A robotic mower's rubber bumper ends on each flank, and this part covers the cut end and the switch lead that comes out of it. Measured from the middle of the cut end on the flat shell wall, x runs away from the bumper and z outward: the bumper is a D, 30 mm high and 20 deep with a 15 mm nose radius; its 2 mm lead leaves at z 15 and enters the wall through a 4 mm hole at x 7; an M5 screw passes a 5.5 mm hole in the 3 mm plastic wall at x 18, with its nut behind. It takes sun, rain and scrapes along fences, must stay within 25 mm of the wall and 40 mm of length, and 1,000 are needed a year.

The cap has to cover a soft end, leave room for a lead and not collapse under its screw. ASA stands sunlight without paint, and 1,000 a year carry a simple injection mould.

It is a hood with 2 mm walls, open toward the shell and toward the bumper, so the core draws straight out. It overlaps the rubber by 7 mm with 0.2 mm of clearance round the nose.

A boss round the screw stands on the shell wall and takes the clamping force, so the thin roof does not bend. It is 9.6 mm across at its foot, which leaves 13 mm between the bumper's end and the boss for the lead to turn into its hole. A shallow flat in the crown seats the screw's head. The cap stands 22 mm off the wall, 2 mm proud of the bumper, and the screw's button head almost 2 mm more, so the steel head takes the scrapes first.

CAD program (CadQuery, mm):

```python
"""Bumper cap."""

import math
import cadquery as cq

CLEAR = {3: 3.4, 4: 4.5, 5: 5.5, 6: 6.6}  # clearance holes
BUMPER_H = 30
BUMPER_OUT = 20
END_CAP = 30
END_CAP_SCREW = 18


def end_cap_body(inset):
    r = BUMPER_H / 2 + 2.2 - inset
    mid = BUMPER_OUT - BUMPER_H / 2
    y, z = r * math.cos(math.radians(2)), mid + r * math.sin(math.radians(2))
    body = (
        cq.Workplane("YZ").workplane(offset=-8)
        .moveTo(-r - 0.2, 0)
        .lineTo(r + 0.2, 0)
        .lineTo(y, z)
        .threePointArc((0, mid + r), (-y, z))
        .close()
        .extrude(END_CAP + 10)
    )
    # side view with the sloping ends
    low, high = -10, 30
    end = END_CAP - inset
    side = (
        cq.Workplane("XZ")
        .polyline([
            (-7 + 0.03 * low, low),
            (end - 0.1 * low, low),
            (end - 0.1 * high, high),
            (-7 + 0.03 * high, high),
        ])
        .close()
        .extrude(BUMPER_H, both=True)
    )
    return body.intersect(side)


def make_bumper_cap():
    outside, room = end_cap_body(0), end_cap_body(2)
    screw = cq.Vector(END_CAP_SCREW, 0, 0)
    post = cq.Solid.makeCone(4.8, 5.3, BUMPER_OUT + 0.5, screw)
    hole = cq.Solid.makeCone(CLEAR[5] / 2 + 0.3, CLEAR[5] / 2, BUMPER_OUT + 3, screw)
    head = (
        cq.Workplane("XY", origin=(END_CAP_SCREW, 0, BUMPER_OUT + 1.2))
        .circle(5)
        .extrude(3)
    )
    return outside.cut(room).union(post).cut(hole).cut(head)


result = make_bumper_cap()
```
